Six rods carry this small platform, which holds the tool of a fast picking robot and must be as light as it can be. From the centre, in the plane of the balls, three pairs of ball studs lie 34 mm out at 120°, each pair on one line with its seats 40 mm apart and facing outward, with 10 mm collars and M5 threads 11 mm long; below, tools fit by a 24 mm bore 2 mm deep, three M4 screws and a 3 mm pin on a 17 mm circle, and a G1/8 suction cup in the middle, which needs vacuum from a hose above. A 3 kg load pushes with 150 N sideways or 90 N down, a jam can put 750 N on a rod, and 100 platforms are needed a year.

Every gram here is thrown at 5 g, so the platform is milled from 6061-T6 as three open wings round a hub, and anodised. Each wing ends in a bar 10 mm square, as wide as the studs' collars, with an M5 thread 12.5 mm deep in both ends. A triangular window takes out the metal inside each wing.

The wings are 9 mm thick. Toward the hub their underside sweeps down by 3.5 mm and meets the tool flange with a 2 mm radius, because the rods' forces bend the wings most at their roots. I estimate 115 MPa there in a jam, to be tested; the alloy yields at about 240.

The flange's rim is 24 h7 and its face lies 12 mm below the balls. The three M4 threads sit between the wings, and the pin hole is 3 H7. The G1/8 thread meets an M5 port from the top, so vacuum passes straight through.

The part in CadQuery (millimetres):

```python
"""Platform. The six balls lie in the plane z = 0. The tool flange lies under the hub."""

import math
import cadquery as cq

LEGS = (0, 120, 240)
SIDES = (1, -1)                             # the two ends of a bar
PLATFORM_R = 34
PITCH = {4: 0.7, 5: 0.8, 6: 1, 8: 1.25, 10: 1.5, 12: 1.75}
TAP_DRILL = {4: 3.3, 5: 4.2, 6: 5, 8: 6.8, 10: 8.5, 12: 10.2}
REAM_STOCK, REAM_ROOM = 0.2, 1              # a dowel's hole is drilled so much smaller, and so much deeper
LEAD_IN = 0.4                               # at the mouth of every seat and on every spigot
TIP_R = 5
TIP_W = 40
BOSS_D = 2 * TIP_R
FIT = 0.02
STUD_COLLAR_D = BOSS_D
STUD_M = 5
STUD_TAP_L, STUD_LEAD = 12.5, 0.3
PLATFORM_T, BAR_W, BAR_EDGE, WING_OUT, WING_IN = 9, STUD_COLLAR_D, 4, 4, 3.2
WEB_TOP = PLATFORM_T - BAR_W / 2                            # at the bars, the web's underside is flush with theirs
WING_NOTCH_R, WINDOW_R = 4.5, 2.2
TOOL_D, TOOL_L = 24, 7                                      # the tool flange's rim, h7, centres the tool
HAUNCH, HAUNCH_D = 3.5, 44                                  # from this circle to the flange, the wings' underside sweeps down by so much
TOOL_ROOT = 2                                               # the haunch runs into the flange with this radius
HUB_D, WINDOW_SINK = TOOL_D + 1, 8                          # inside this circle the windows end on the flange, so far below the web's top
TOOL_PCD, TOOL_M, TOOL_TAP_L = 17, 4, 7                     # three threads, between the wings
TOOL_PIN_D, TOOL_PIN_L = 3, 5                               # H7, on the same circle, toward the pair of balls at -y; it clocks the tool
G18_D = 9.728
G18_CORE = 8.8
G18_L = 8
AIR_DEPTH = 10
PORT_M = 5                                                  # on top, for the vacuum hose's fitting


def polar(r, angle):
    return r * math.cos(math.radians(angle)), r * math.sin(math.radians(angle))


def turned(point, angle):
    (x, y), (c, s) = point, polar(1, angle)
    return x * c - y * s, x * s + y * c


def on_legs(points):
    return [turned(p, leg) for leg in LEGS for p in points]


def blind(d, depth, core, more, lead=0):
    """The room of a tapped or reamed hole that goes down from z = 0, with the drilled hole beyond it."""
    mouth = [(d + 2 * lead, 0), (d, -lead)] if lead else [(d, 0)]
    tip = -depth - more - core / 2 * math.tan(math.radians(20))
    corners = [(0, 0), *mouth, (d, -depth), (core, -depth), (core, -depth - more), (0, tip)]
    return (
        cq.Workplane("XZ")
        .polyline([(w / 2, z) for w, z in corners])
        .close()
        .revolve(360, (0, 0, 0), (0, 1, 0))
    )


def tapped(m, depth, lead=0):
    return blind(m, depth, TAP_DRILL[m], 2 * PITCH[m], lead)


def reamed(d, depth):
    return blind(d, depth, d - REAM_STOCK, REAM_ROOM, LEAD_IN)


TOOL_HOLES, TOOL_PIN = on_legs([(0, TOOL_PCD / 2)]), (0, -TOOL_PCD / 2)


def platform_outline(bottom):
    """The outline as a block, from this height to the top of the bars."""
    out, slope = PLATFORM_R + BAR_W / 2, math.tan(math.radians(60))
    heel = (TIP_W / 2 - WING_OUT / math.cos(math.radians(30))) * slope
    notch = polar(2 * WING_OUT, -30)
    return (
        cq.Workplane("XY", origin=(0, 0, bottom))
        .polyline(on_legs([(-TIP_W / 2, -heel), (-TIP_W / 2, -out), (TIP_W / 2, -out), (TIP_W / 2, -heel), notch]))
        .close()
        .extrude(BAR_W / 2 - bottom)
        .edges("|Z")
        .filter(lambda e: math.hypot(e.Center().x, e.Center().y) < 3 * WING_OUT)
        .fillet(WING_NOTCH_R)
    )


def window_blocks(depth):
    """The three windows with sharp corners, from the web's top down."""
    far = PLATFORM_R - BAR_W / 2
    half = (far - 2 * WING_IN) * math.tan(math.radians(30))
    windows = cq.Workplane("XY", origin=(0, 0, WEB_TOP))
    for leg in LEGS:
        windows = windows.polyline([turned(p, leg) for p in ((0, -2 * WING_IN), (-half, -far), (half, -far))]).close()
    return windows.extrude(-depth)


def platform_windows():
    return window_blocks(WINDOW_SINK).edges("|Z").fillet(WINDOW_R)


def window_openings():
    """What of each window goes right through, beside the tool flange."""
    depth = BAR_W + TOOL_L
    hub = cq.Workplane("XY").cylinder(3 * depth, HUB_D / 2)
    return window_blocks(depth).cut(hub).edges("|Z").fillet(WINDOW_R)


def platform_web():
    """What lies inside the three bars, above the web."""
    return (
        cq.Workplane("XY", origin=(0, 0, WEB_TOP))
        .polyline(on_legs([(0, 2 * (PLATFORM_R - BAR_W / 2))]))
        .close()
        .extrude(BAR_W)
    )


def tool_flange():
    """The tool flange, with the wings' haunch and the radius at its root."""
    rim, under, toe = (TOOL_D - FIT) / 2, -BAR_W / 2, HAUNCH_D / 2
    # the haunch's arc is level at the toe, so its centre lies straight below
    haunch_r = ((toe - rim) ** 2 + HAUNCH ** 2) / (2 * HAUNCH)
    haunch_z = under - haunch_r
    # the root's arc touches the rim and the haunch
    root_x = rim + TOOL_ROOT
    root_z = haunch_z + math.sqrt((haunch_r - TOOL_ROOT) ** 2 - (toe - root_x) ** 2)
    reach = haunch_r / (haunch_r - TOOL_ROOT)
    root_end = (toe + (root_x - toe) * reach, haunch_z + (root_z - haunch_z) * reach)
    return (
        cq.Workplane("XZ")
        .moveTo(0, 0)
        .lineTo(0, tool_face)
        .lineTo(rim - LEAD_IN, tool_face)
        .lineTo(rim, tool_face + LEAD_IN)
        .lineTo(rim, root_z)
        .tangentArcPoint(root_end, relative=False)
        .tangentArcPoint((toe, under), relative=False)
        .lineTo(toe, 0)
        .close()
        .revolve(360, (0, 0, 0), (0, 1, 0))
    )


tool_face = -BAR_W / 2 - TOOL_L

platform = (
    platform_outline(-BAR_W / 2)
    .edges()
    .filter(lambda e: abs(e.Length() - TIP_W) < 0.01)       # the long edges of the bars
    .fillet(BAR_EDGE)
    .cut(platform_web())
    .union(tool_flange())
    .intersect(platform_outline(tool_face))
    .cut(window_openings())
    .cut(platform_windows())
)

tool_thread = tapped(TOOL_M, TOOL_TAP_L).rotate((0, 0, 0), (1, 0, 0), 180)
for x, y in TOOL_HOLES:
    platform = platform.cut(tool_thread.translate((x, y, tool_face)))
tool_pin = reamed(TOOL_PIN_D, TOOL_PIN_L).rotate((0, 0, 0), (1, 0, 0), 180)
platform = platform.cut(tool_pin.translate((*TOOL_PIN, tool_face)))

platform = (
    platform
    .faces("<Z").workplane(origin=(0, 0, 0)).circle(G18_D / 2).cutBlind(-G18_L)
    .faces("<Z").workplane(origin=(0, 0, 0)).circle(G18_CORE / 2).cutBlind(-AIR_DEPTH)
    .faces("<Z").workplane(origin=(0, 0, 0)).hole(PORT_M)
)

stud_thread = tapped(STUD_M, STUD_TAP_L, STUD_LEAD)
for leg in LEGS:
    for s in SIDES:
        platform = platform.cut(
            stud_thread
            .rotate((0, 0, 0), (0, 1, 0), 90 * s)
            .translate((s * TIP_W / 2, -PLATFORM_R, 0))
            .rotate((0, 0, 0), (0, 0, 1), leg)
        )

result = platform
```
